This conductor joins three points of a 13.56 MHz matching network: input rod, tune capacitor and load capacitor.

Datum: centre of the tune capacitor's flange face. "Out" runs along its body, away from the wall.

- The flange is 62 mm across, with eight M4 threads on a 52 mm circle and a 24 mm neck pointing in. Insulators at four threads end 1.5 mm short of it.
- Load capacitor: parallel, 62 mm across, 92 mm to the rear. Its M6 terminal faces out, 90 mm out.
- Input rod: 7 mm, M4 thread, end facing rearward, 7.5 mm out, 27 mm forward, 64.5 mm up.
- 38 A rms flows between the capacitors, at up to 1.1 kV peak.
- Keep 8 mm from earth: the load capacitor's flange, the wall 16.5 mm in, its foot 40 mm below and a detector 35 mm forward, which begins 42.5 mm up.
- The tune capacitor's outer end carries 4.6 kV; stay well clear.
- 300 a year, in clean-room air.

Three terminals face three ways, so one folded strip of copper joins them without extra bolted joints. It is laser-cut and bent three times at 1.5 mm inside radius, then silvered.

Its 1.5 mm thickness fills the gap between insulators and flange. There the strip widens to a 64 mm disc with a 25 mm hole for the neck. Four of its eight 4.5 mm holes pass the insulators' studs; the other four take screws that press it to the flange. The disc stays 8 mm from the wall's foot.

The arms are 25 mm wide. At 13.56 MHz the current keeps to a skin about 18 µm deep, so their 53 mm perimeter matters more than their section.

The link between the capacitors runs 8 mm from the load capacitor's earthed flange. That leaves 20.5 mm to the tune capacitor, whose outer end is at kilovolts. The two end tabs have 8 mm corner radii, and holes of 4.5 mm for the rod and 6.6 mm for the load capacitor.

CAD program (OpenSCAD, mm):

```openscad
// Right input strap. From the input rod to the tune capacitor's flange, then between the capacitors to the load capacitor's fixed end.
// The origin is the case's; the brief's datum lies at [CAP_X, TUNE_Y, DRIVE_Z] = [148.5, -77, 44]. x points out, y to the rear and z up.

$fn = 96;
eps = 0.01;

DEPTH = 292;
SHEET = 2;
BACK = DEPTH / 2;
CLEAR_4 = 4.5;
CLEAR_6 = 6.6;
TUNNEL_X = 130;
INPUT_X = 156;
INPUT_Z = 108.5;
JACK_TAIL = 7;
INPUT_ROD_LENGTH = 35;
DRIVE_Z = 44;
LOAD_Y = 15;
TUNE_Y = -77;
CAP_D = 62;
CAP_LENGTH = 90;
CAP_PCD = 52;
MOUNT = 15;
EARTH_RING_BORE = 25;
STRAP = 1.5;
STRAP_WIDTH = 25;
LINK_Y = -24;
EARTH_RING = MOUNT + STRAP;
CAP_X = TUNNEL_X + SHEET + EARTH_RING;
INPUT_STRAP_Y = JACK_TAIL + INPUT_ROD_LENGTH - BACK;

near = CAP_X - STRAP;
far = CAP_X + CAP_LENGTH;
half = STRAP_WIDTH / 2;
bend = 2 * STRAP;
y = INPUT_STRAP_Y + bend;

module hole(diameter) {
    cylinder(d = diameter, h = 4 * STRAP, center = true);
}

// A square bend of inside radius t and its leg, out along x and up along y;
// the origin is where the sheet's outer face ends. r rounds the leg's free corners.
module flange(width, length, t, r = 0) {
    intersection() {
        translate([0, 0, -1])
            linear_extrude(width + 2) {
                translate([-eps, 0])
                    square([eps, t]);
                intersection() {
                    translate([0, 2 * t])
                        difference() {
                            circle(2 * t);
                            circle(t);
                        }
                    square(2 * t);
                }
                translate([t, 2 * t])
                    square([t, length - 2 * t]);
            }
        translate([-1, 0, 0])
            rotate([90, 0, 90])
                linear_extrude(2 * t + 2)
                    offset(r = r) offset(delta = -r)
                        translate([-r - 1, 0])
                            square([length + r + 1, width]);
    }
}

module plate() {
    translate([near, 0, 0])
        rotate([90, 0, 90])
            linear_extrude(STRAP) {
                translate([TUNE_Y, DRIVE_Z]) {
                    circle(CAP_D / 2 + 1);
                    translate([0, -half])
                        square([LINK_Y - bend - TUNE_Y, STRAP_WIDTH]);
                }
                translate([y, DRIVE_Z])
                    square([STRAP_WIDTH, INPUT_Z + half - DRIVE_Z]);
            }
}

difference() {
    union() {
        plate();

        // to the input rod
        translate([near, y, INPUT_Z - half])
            rotate([0, 0, -90])
                flange(STRAP_WIDTH, INPUT_X + 9 - near, STRAP, 8);

        // between the capacitors
        translate([near, LINK_Y - bend, DRIVE_Z - half])
            mirror([1, -1, 0])
                flange(STRAP_WIDTH, CAP_LENGTH, STRAP);

        // to the load capacitor's fixed end
        translate([far - STRAP, LINK_Y - STRAP, DRIVE_Z - half])
            flange(STRAP_WIDTH, LOAD_Y + half - LINK_Y, STRAP, 8);
    }

    // tune capacitor's flange
    translate([CAP_X, TUNE_Y, DRIVE_Z])
        rotate([90, 0, 90]) {
            hole(EARTH_RING_BORE);
            for (a = [0 : 45 : 315])
                rotate(a)
                    translate([CAP_PCD / 2, 0, 0])
                        hole(CLEAR_4);
        }

    // input rod
    translate([INPUT_X, INPUT_STRAP_Y, INPUT_Z])
        rotate([90, 0, 0])
            hole(CLEAR_4);

    // load capacitor's fixed end
    translate([far, LOAD_Y, DRIVE_Z])
        rotate([90, 0, 90])
            hole(CLEAR_6);
}
```
